A therapy pump's table box needs its upper half, which carries the control board and keypad. Positions are in mm from the box's centre at table level: x right, y rear, z up.

- Lower shell: rim 200 x 143, corners 6.5, at z 33. Its lip stands 2.4 up, 1.1 thick, 1.3 inside the outer face. Four 2.9 tapping screws come up at (±89, ±60.5).
- Board, 156 x 66: upper face z 46.6; 2.2 screws at x -73, -11, 73 and y -21, 36.
- Displays, 7.2 above the board: 15 x 14 at (1, 21), 7.5 x 14 at (1, -4.5).
- Nine switches, 8.5 tall, within 7 square: x -64, -43, -22 at y 25 and -3.5; (26, 21.5), (26, -4.5), (47, 11). A lamp lies 6.5 in front of each of the first six.
- Keypad film 163 x 71 x 0.3, corners 1, centred at y 7.5, with domes 0.7 high over the switches. It lies over a 22 x 47 x 0.5 pane, corners 2, at (1, 8.25).
- Height up to z 60. Yearly need: 20,000.

The board's height sets the roof. Switches 8.5 mm tall on a face at 46.6 mm end at 55.1, so the outside goes at 55 mm and the film's domes cover their tips. The displays end at 53.8 mm, 0.4 mm below the pane.

I mould the shell in ABS, 2.4 mm thick, with 1.5° of draft on the walls and 0.6° on the bosses. The key holes, lamp holes and windows have 1°, because straight sides would drag on the steel as the mould opens. They are wider toward the face, which adds less than 0.04 mm a side to their sizes at the inner side, given here. Every opening in the face points straight up, so the mould needs no slides: nine 7.4 mm square key holes, six 2 mm lamp holes and two windows with 0.5 mm round each display. The film lies in a recess 0.3 mm deep, flush with the face, and the pane in a rebate 0.5 mm deeper.

Six bosses hold the board, and four long posts take the case screws at the joint. Inside the rim, a rebate clears the lower shell's lip by 0.15 mm. Toward front and rear the face steps down by 1 mm at a time.

The part in CadQuery (millimetres):

```python
"""Top shell."""

import math
import cadquery as cq

HOST_W, HOST_D, HOST_H, HOST_CORNER, HOST_EDGE = 200, 143, 55, 6.5, 3
WALL = 2.4
DRAFT = 1.5
HOLE_DRAFT = 1  # of the openings in the face
SPLIT = 33
CEILING = HOST_H - WALL
TERRACES = [(-39.5, 53, 0), (-48.5, 61, 1), (-57.5, 80, 2), (-80, 0, 3)]  # front, rear, drop below the face
LIP_W, LIP_H, LIP_PLAY = 1.1, 2.4, 0.15
POSTS = [(x, y) for x in (-89, 89) for y in (-60.5, 60.5)]
BOSS_D = 6.2
PILOT_D = 2.3
OVERLAY_W = 163
OVERLAY_D = 71
OVERLAY_Y = 7.5
OVERLAY_T = 0.3
MODE_KEYS = [(x, y) for y in (25, -3.5) for x in (-64, -43, -22)]
TIMER_AT = (26, 8.5)
TIMER_SPAN = 26
POWER_KEY = (47, 11)
KEYS = [*MODE_KEYS, *[(TIMER_AT[0], TIMER_AT[1] + way * TIMER_SPAN / 2) for way in (1, -1)], POWER_KEY]
LAMPS = [(x, y - 6.5) for x, y in MODE_KEYS]
KEY_HOLE, LAMP_HOLE = 7.4, 2
TIME_DISPLAY, RATE_DISPLAY = (1, 21, 15), (1, -4.5, 7.5)  # x, y, width
DISPLAY_D = 14
WINDOW_PLAY = 1
PANE_AT, PANE_W, PANE_D, PANE_T, PANE_R = (1, 8.25), 22, 47, 0.5, 2  # under the overlay, it seals both windows
BOARD_TOP = 46.6
BOARD_BOSS_D = 4.8
BOARD_PILOT_D = 1.7
BOARD_HOLES = [(x, OVERLAY_Y + y) for x in (-73, -11, 73) for y in (-28.5, 28.5)]
LEAD_IN = 0.3


def rounded(z, width, depth, radius, places=((0, 0),)):
    """Rounded rectangles at height z, ready to extrude."""
    sketch = cq.Sketch().push(list(places)).rect(width, depth).reset().vertices().fillet(radius)
    return cq.Workplane("XY", origin=(0, 0, z)).placeSketch(sketch)


def turned(profile):
    """A solid of revolution about Z from (radius, z) corners."""
    return cq.Workplane("XZ").polyline(profile).close().revolve(360, (0, 0, 0), (0, 1, 0))


def lip_block(inset, height):
    return rounded(SPLIT, HOST_W - 2 * inset, HOST_D - 2 * inset, HOST_CORNER - inset).extrude(height, taper=DRAFT)


def tub(inset, to_z):
    """The drafted box from the split line to to_z, with its far edge rounded."""
    return lip_block(inset, to_z - SPLIT).faces(">Z").edges().fillet(max(HOST_EDGE - inset, 1))


def crown(inset):
    """The top shell's stepped body, or with the wall as inset the room inside it."""
    part = cq.Workplane("XY")
    for front, rear, drop in TERRACES:
        top, rise, shift = HOST_H - drop - inset, HOST_H - SPLIT, inset * math.tan(math.radians(22.5))
        slopes = (
            cq.Workplane("YZ")
            .polyline([
                (front + shift - rise, top - rise),
                (rear - shift + rise, top - rise),
                (rear - shift - 1, top + 1),
                (front + shift + 1, top + 1),
            ])
            .close()
            .extrude(HOST_W, both=True)
        )
        terrace = tub(inset, top).intersect(slopes)
        part = part.union(terrace) if part.solids().size() else terrace
    return part


def boss(z_root, z_tip, d=BOSS_D, pilot=PILOT_D):
    """A screw boss, drafted from its root, with a pilot hole and a lead-in."""
    way, lean = math.copysign(1, z_tip - z_root), abs(z_tip - z_root) * math.tan(math.radians(0.6))
    return turned([
        (pilot / 2 - lean / 2, z_root),
        (d / 2 + lean, z_root),
        (d / 2, z_tip),
        (pilot / 2 + lean / 2 + LEAD_IN, z_tip),
        (pilot / 2 + lean / 2, z_tip - way * LEAD_IN),
    ])


def top_room():
    return crown(WALL).union(lip_block(WALL - LIP_W - LIP_PLAY, LIP_H + 2 * LIP_PLAY))


shell = crown(0).cut(top_room())
for x, y in POSTS:
    drop = min(drop for front, rear, drop in TERRACES if front + BOSS_D < y < rear - BOSS_D)
    shell = shell.union(boss(CEILING - drop + 1.2, SPLIT).translate((x, y, 0)))
for x, y in BOARD_HOLES:
    shell = shell.union(boss(CEILING, BOARD_TOP, BOARD_BOSS_D, BOARD_PILOT_D).translate((x, y, 0)))

# the overlay's recess
shell = shell.cut(rounded(HOST_H, OVERLAY_W + 0.6, OVERLAY_D + 0.6, 1.3, [(0, OVERLAY_Y)]).extrude(-OVERLAY_T))
# the pane's rebate
shell = shell.cut(rounded(HOST_H, PANE_W + 0.4, PANE_D + 0.4, PANE_R, [PANE_AT]).extrude(-OVERLAY_T - PANE_T))

# the openings widen toward the face
for x, y, width in (TIME_DISPLAY, RATE_DISPLAY):
    window = rounded(CEILING, width + WINDOW_PLAY, DISPLAY_D + WINDOW_PLAY, 0.5, [(x, y)])
    shell = shell.cut(window.extrude(WALL, taper=-HOLE_DRAFT))
shell = shell.cut(rounded(CEILING, KEY_HOLE, KEY_HOLE, 0.8, KEYS).extrude(WALL, taper=-HOLE_DRAFT))
shell = shell.cut(
    cq.Workplane("XY", origin=(0, 0, CEILING))
    .pushPoints(LAMPS)
    .circle(LAMP_HOLE / 2)
    .extrude(WALL, taper=-HOLE_DRAFT)
)

result = shell
```
